- Two alike, 9.6 mm apart, carry a toy robot's motor, gears, axle and tail roller.
- Datum: y back from the robot's front, h up from its lower edge.
- Axle: 2 mm wire, turning, at (16.5, 15); 3 N from the gears, 1 N of weight.
- Idler pin: 2 mm, fixed, 14.55 mm from the axle, at (26.79, 25.29).
- Motor: axis 12.65 mm from the idler, at (35.73, 16.34); 24.4 mm can, 6 mm boss, two M2 threads on a 17 mm circle. M2 × 5 screws may enter 3 mm.
- Roller: 16 mm, on a fixed 2 mm pin at (58, −2.5); floor at h = −10.5, 3 mm clearance.
- Slots of 10 × 3.2 mm in 3 mm sheet: floor (top at h = 3) at y = 18 and 35; rear plate (from y = 50) at h = 16.5; cross plate (from y = 31.5, h = 37.5 to 57.5) at h = 47.5.
- Notches 16.6 mm wide let both plates through to the roller: in the floor from y = 42.5 back, in the rear plate up to h = 6.5.
- No glue. 40,000 a year.

The gears run only if the centre distances hold, so the outline is laser-cut from 3 mm plywood and the round holes are then drilled in one jig.

The axle turns directly in a 2.15 mm hole; at 4 N a bush isn't worth its cost. The pin holes are 1.95 mm, tight on 2 mm pins. A 6.1 mm hole centres the motor's boss. Its M2 × 5 screws pass the 3 mm sheet and enter the motor by 2 mm, inside the limit of 3. Both plates have all the holes, so one shape serves for both.

An arm rises in front of the cross plate and is tabbed into it. An 8 mm wide tail slopes down to the roller. It leaves 3 mm of wood around the pin and stays 4 mm off the floor.

Slit tabs grip without glue. Three are sprung, with outer fingers cut free for 5 mm; the rear floor tab is plain, with short slits.

The model, in build123d:

```python
"""Gear plate, drawn flat from the robot's datum: x here is the brief's y, and y here is its h."""

from build123d import *

T = 3
TAB = 10
SLIT = 0.25  # two slits part a tab into three fingers
SLIT_ROOT = 1.5  # how far they run on past the root of a plain tab
GRIP = 0.05  # a plain tab is this much longer than its slot
SPRUNG_ROOT = 5  # a sprung tab's outer fingers are cut free on both sides, this far past its root
SPRUNG_GRIP = 0.2  # each of them gives half of this, at a strain of 0.8%
TAB_LEAD = (0.3, 0.9)  # lead-in: across, along
TAB_LAND = 0.4  # a finger bears only here, behind its lead-in
TAB_NECK = 0.05  # and stands this far clear of the slot at its root
CORNER = 3
REAR_Y = 50  # front of the rear plate
REAR_TAB_H = 16.5
CROSS_Y = 31.5  # front of the cross plate
CROSS_H = 47.5
CROSS_TALL = 20
AXLE_Y = 16.5
AXLE_H = 15
AXLE_BEARING = 2.15  # in the gear plates
WHEEL_D = 51
BASE = WHEEL_D / 2 - AXLE_H  # from the floor to the lower edge of the body
MODULE = 0.5
MESH_SLACK = 0.05  # on the centre distance from axle to idler
MOTOR_SLACK = 0.15  # from idler to motor: the load pushes the idler that way on its pin, and its nylon wheel swells in damp air
PINION_TEETH = 10
IDLER_TEETH = 40
AXLE_TEETH = 48
TRAIN_ANGLE = 45  # the idler lies up and back from the axle, the motor down and back from the idler
IDLER_AT = Vector(AXLE_Y, AXLE_H) + Vector(MODULE * (AXLE_TEETH + PINION_TEETH) / 2 + MESH_SLACK, 0).rotate(Axis.Z, TRAIN_ANGLE)
MOTOR_AT = IDLER_AT + Vector(MODULE * (IDLER_TEETH + PINION_TEETH) / 2 + MOTOR_SLACK, 0).rotate(Axis.Z, -TRAIN_ANGLE)
PLATE_FRONT = (9, 22)  # y of the front edge, and its height
PLATE_TOP = (19, 55)  # front corner of the arm that reaches the cross plate
PLATE_BACK_H = 27
FLOOR_TAB_Y = (18, 35)
PIN_HOLE = 1.95
ROLLER_D = 16
ROLLER_AT = Vector(58, ROLLER_D / 2 - BASE)
TAIL_ROOT = Vector(47, T)
TAIL_W = 8
MOTOR_BOSS_HOLE = 6.1
MOTOR_SCREW_R = 8.5
MOTOR_SCREW_HOLE = 2.3
UP = (Align.CENTER, Align.MIN)


def slit_tab(x, y, way, length=TAB, sprung=True):
    """A three-fingered tab, rooted at x, y on the edge of the open sketch, that points at the angle way."""
    grip, root = (SPRUNG_GRIP, SPRUNG_ROOT) if sprung else (GRIP, SLIT_ROOT)
    half, neck, land = (length + grip) / 2, length / 2 - TAB_NECK, T - TAB_LEAD[1]
    flank = [(neck, 0), (half, land - TAB_LAND), (half, land), (half - TAB_LEAD[0], T)]
    with Locations(Location((x, y), way - 90)):
        Polygon(*flank, *[(-u, v) for u, v in reversed(flank)], align=None)
        with Locations((-length / 4, -root), (length / 4, -root)):
            Rectangle(SLIT, T + root, align=UP, mode=Mode.SUBTRACT)
        if sprung:
            with Locations((-neck - SLIT / 2, -root), (neck + SLIT / 2, -root)):
                Rectangle(SLIT, root, align=UP, mode=Mode.SUBTRACT)


# Two alike carry the motor, the idler, the axle and the tail roller
with BuildPart() as plate:
    with BuildSketch() as outline:
        Polygon((PLATE_FRONT[0], T), (REAR_Y, T), (REAR_Y, PLATE_BACK_H), (CROSS_Y, CROSS_H - CROSS_TALL / 2 - T), (CROSS_Y, PLATE_TOP[1]), PLATE_TOP, PLATE_FRONT, align=None)
        fillet([v for v in outline.vertices() if v.X < CROSS_Y - T and v.Y > T], CORNER)
        SlotCenterPoint((TAIL_ROOT + ROLLER_AT) / 2, ROLLER_AT, TAIL_W)
        slit_tab(FLOOR_TAB_Y[0], T, -90)
        slit_tab(FLOOR_TAB_Y[1], T, -90, sprung=False)  # long slits would cut into the motor's seat
        slit_tab(REAR_Y, REAR_TAB_H, 0)
        slit_tab(CROSS_Y, CROSS_H, 0)
        with Locations((AXLE_Y, AXLE_H)):
            Circle(AXLE_BEARING / 2, mode=Mode.SUBTRACT)
        with Locations(IDLER_AT, ROLLER_AT):
            Circle(PIN_HOLE / 2, mode=Mode.SUBTRACT)
        with Locations(MOTOR_AT):  # the RF-300's boss and its two M2 screws
            Circle(MOTOR_BOSS_HOLE / 2, mode=Mode.SUBTRACT)
            with PolarLocations(MOTOR_SCREW_R, 2, TRAIN_ANGLE):
                Circle(MOTOR_SCREW_HOLE / 2, mode=Mode.SUBTRACT)
    extrude(amount=T)

result = plate.part
```
